- Upright wall across each end of a mobile robot's base. It backs a light cover, and at the front it also carries the sensors that look ahead.
- Datum: top of the 5 mm steel deck, machine's centre line, and the plane against which the light cover lies. "Out" is toward the machine's end.
- Light cover: two M4 screws at ±120, 57 up.
- Light lead: grommet for an 8 mm hole at -102, 6.5 up.
- Two cameras (70 g) and two ultrasonic sensors (30 g) stand 100 up. Their M3 screws are 29 out, at ±34, ±46, ±134 and ±146. Their bodies span 37 to 61 out.
- Room: a scanner begins at +160 to one side; the shell's inside is 64 out.
- Load: 0.2 kg of sensors, and driving shocks.
- Indoors. Both ends take the same piece.
- 200 a year.

One bent sheet can do both jobs: an upright face for the light cover, and a flange on top as the sensors' shelf. I laser-cut it from 2 mm mild steel and bend it once, with a 2 mm inside radius. It then welds to the steel deck and is coated with it.

The shelf's top is 100 mm above the deck and reaches 61 mm out, flush with the sensors' bodies and 3 mm short of the shell. The wall is 310 mm wide, which leaves 5 mm to the scanner.

A 2 mm sheet is too thin for good threads, so the M3 and M4 holes are cut at 4.2 and 5.4 mm for pressed-in nuts. Both ends get all the holes. At the rear the eight sensor holes stay empty, which costs less than keeping a second version.

The model, in build123d:

```python
"""End wall. Its top flange is the shelf for the cameras and ultrasonic sensors.

The origin is on the ground under the machine's centre, and x points out: the deck's top is z = 160, the light cover's plane x = 375.
"""

from types import SimpleNamespace as Sizes
from build123d import *

CLINCH = {3: (4.2, 6.3, 1.5), 4: (5.4, 7.9, 2), 5: (6.4, 8.7, 2)}  # a self-clinching nut's hole, diameter and height
CAMERA_Y = 40
SONAR_Y = 140
DIFFUSER_SCREW_Z = 217
END_LIGHT = Sizes(length=374, middle=-37, screws=(-120, 120), strip=220, lead=-102)
DECK_Z = 155
DECK = 5
DECK_TOP = DECK_Z + DECK
WEB = 2
WALL_X, WALL_W, SHELF_Z, SHELF_X, LEAD_Z = 375, 310, 260, 436, DECK_TOP + 6.5
UNDER = (Align.CENTER, Align.CENTER, Align.MAX)
BOTH = (1, -1)


def outward(radius, angle, z):
    """A place on a cylinder, with its z pointing away from the axis."""
    return Rot(0, 0, angle) * Pos(radius, 0, z) * Rot(0, 90, 0)


def bent_strip(path, thickness):
    """The section of bent sheet along its middle line; each bend's inner radius is one thickness."""
    with BuildSketch(Plane.XZ) as section:
        with BuildLine():
            FilletPolyline(*path, radius=1.5 * thickness)
        trace(line_width=thickness)
    return section.sketch


def holes(places, diameter, depth):
    """Holes that go down from their places."""
    with Locations(*places):
        Cylinder(diameter / 2, depth, align=UNDER, mode=Mode.SUBTRACT)


SENSOR_X, SENSOR_TAB = 424, 20


def sensor_screws(z=0):
    return [(-SENSOR_TAB, side * 6, z) for side in BOTH]


WALL_PATH = [(WALL_X - WEB / 2, DECK_TOP), (WALL_X - WEB / 2, SHELF_Z - WEB / 2), (SHELF_X, SHELF_Z - WEB / 2)]
WALL_NUTS = [Pos(0, y) * outward(WALL_X, 0, DIFFUSER_SCREW_Z) for y in END_LIGHT.screws]
SHELF_NUTS = [Pos(SENSOR_X, side * y, SHELF_Z) * Pos(point) for side in BOTH for y in (CAMERA_Y, SONAR_Y) for point in sensor_screws()]

with BuildPart() as wall:
    extrude(bent_strip(WALL_PATH, WEB), WALL_W / 2, both=True)
    holes(WALL_NUTS, CLINCH[4][0], WEB)
    holes([Pos(0, END_LIGHT.lead) * outward(WALL_X, 0, LEAD_Z)], 8, WEB)
    holes(SHELF_NUTS, CLINCH[3][0], WEB)

result = wall.part
```
